Two cross members tie the sides of a bathroom cabinet together, one at the top front and one at the lower rear. One design must serve both places, 6,000 a year.

- Sides: 967 mm apart, each with 8 × 30 mm dowels, 11 mm of them in the side.
- Dowel centres, as (mm from the room's wall, mm above the cabinet's underside): front (384, 372) and (436, 372); rear (24, 30) and (24, 82).
- At the front, the countertop's underside is at 380 and the upper drawer reaches 358. The cabinet's front is at 450.
- At the rear, the cabinet's floor reaches up to 16.
- The air is damp.

Both pairs of dowels are 52 mm apart, so one board can lie flat at the front and stand upright at the rear. It is 967 × 80 × 16 mm, sawn from moisture-resistant MDF and sealed with varnish.

The 80 mm width puts each dowel 14 mm from an edge. At the front that brings the rail flush with the cabinet's face; at the rear it stands directly on the floor. The dowels lie in the middle of the thickness. At the front, the rail therefore touches the countertop's underside and clears the drawer by 6 mm.

The holes in the ends are 20 mm deep for 19 mm of dowel. There is no other machining, and the symmetrical board can't be fitted the wrong way round.

CAD program (OpenSCAD, mm):

```openscad
// Rail, as it lies at the front: y = 0 is its front edge, 450 from the wall, and y runs towards the wall; z = 0 is its top, 380 above the cabinet's underside.
// At the rear, y = 0 is its lower edge, on the cabinet's floor, and z = 0 its face towards the wall.

$fn = 96;

WIDTH = 1000;
BOARD = 16;
FOIL = 0.5;  // PVC decor foil over the show face and the edges of the top, the fronts and the sides; their lengths and widths include it
INSIDE = WIDTH - 2 * (BOARD + FOIL);
RAIL_W = 80;
DOWEL_D = 8;
DOWEL_L = 30;
DOWEL_IN = 11;
DOWEL_EDGE = 14;
END_HOLE = [DOWEL_D, DOWEL_L - DOWEL_IN + 1];
eps = 0.01;

// Flat-bottomed holes in the face that looks this way.
module bore(points, hole, facing = [0, 0, 1]) {
    for (p = points)
        translate(p)
            rotate([0, acos(facing[2]), atan2(facing[1], facing[0])])
                translate([0, 0, -hole[1]])
                    cylinder(d = hole[0], h = hole[1] + eps);
}

// The two dowels across a strip.
function pair(width) = [DOWEL_EDGE, width - DOWEL_EDGE];

length = INSIDE;
width = RAIL_W;
dowels = pair(RAIL_W);
thick = BOARD;
start = 0;

difference() {
    translate([-length / 2, start, -thick])
        cube([length, width, thick]);
    for (s = [-1, 1])
        bore([for (y = dowels) [s * length / 2, y, -thick / 2]], END_HOLE, [s, 0, 0]);
}
```
